Four screws hold a drone's plastic landing leg under its metal motor mount. The leg's ears are glass-filled nylon and would slowly give way under the screws' pressure; this part is to prevent that.

Heights run from the ear's lower face, where the screw's head sits.

- Ear: 4 mm thick, 6 mm across, with a 3.7 mm hole.
- Mount: flat metal face at 4.6 mm, tapped M2.5.
- Screw: M2.5 cap head, 4.5 mm across, clamping with 300 N.
- A landing with sideways drift pulls on a screw with up to about 110 N; the joint must not open.
- It stays in the leg when the leg is taken off.
- Warm from the motor above. 32,000 a year.

The screw's force should run through metal from head to mount. So the part is a sleeve 4.6 mm long, the full distance, with a 2.7 mm bore for the screw.

Its upper 0.6 mm is a flange 5.6 mm across. It fills the gap between ear and mount and stops the sleeve at the right depth. When the leg is pulled down, the ear hangs on the screw's head, which overlaps the plastic.

The knurled shank is pressed into the warm 3.7 mm hole, so that it stays with the leg. A plain 3.72 mm shank would have 0.02 mm of press, less than a moulded hole varies, about ±0.05 mm, and the sleeve could drop out. The straight knurl is 3.85 mm across its crests, which still bites 0.05 mm a side in a 3.75 mm hole. Its 24 grooves, 0.2 mm deep, give the displaced nylon room, so that the press strains the ear less. A 0.4 mm taper leads it in. That taper also leaves the smallest bearing face, a ring from 2.7 to 3.2 mm: 300 N / 2.3 mm² = 130 MPa, within what brass bears but a reason to limit the tightening torque.

Free-cutting brass suits this quantity: it turns, knurls and parts off quickly from bar.

The model, in CadQuery:

```python
"""Ear sleeve."""

import cadquery as cq

M25_CLEAR = 2.7
SPLIT = 0.3  # half the gap between ear and mount
EAR_H = 4
EAR_SHANK = 3.85  # across the crests of its straight knurl
KNURL_GROOVES = 24
KNURL_DEPTH = 0.2
EAR_FLANGE = 5.6
EAR_SLEEVE = [(0, 0), (1.6, 0), (EAR_SHANK / 2, 0.4), (EAR_SHANK / 2, EAR_H), (EAR_FLANGE / 2, EAR_H), (EAR_FLANGE / 2, EAR_H + 2 * SPLIT), (0, EAR_H + 2 * SPLIT)]


grooves = (
    cq.Workplane("XY")
    .polarArray(EAR_SHANK / 2, 0, 360, KNURL_GROOVES)
    .polygon(4, 2 * KNURL_DEPTH)  # a corner points at the axis: 90 degree grooves
    .extrude(EAR_H)
)

sleeve = (
    cq.Workplane("XZ")
    .polyline(EAR_SLEEVE)
    .close()
    .revolve(360, (0, 0, 0), (0, 1, 0))
    .cut(grooves)
    .faces(">Z")
    .workplane(origin=(0, 0, 0))
    .hole(M25_CLEAR)
)

result = sleeve
```
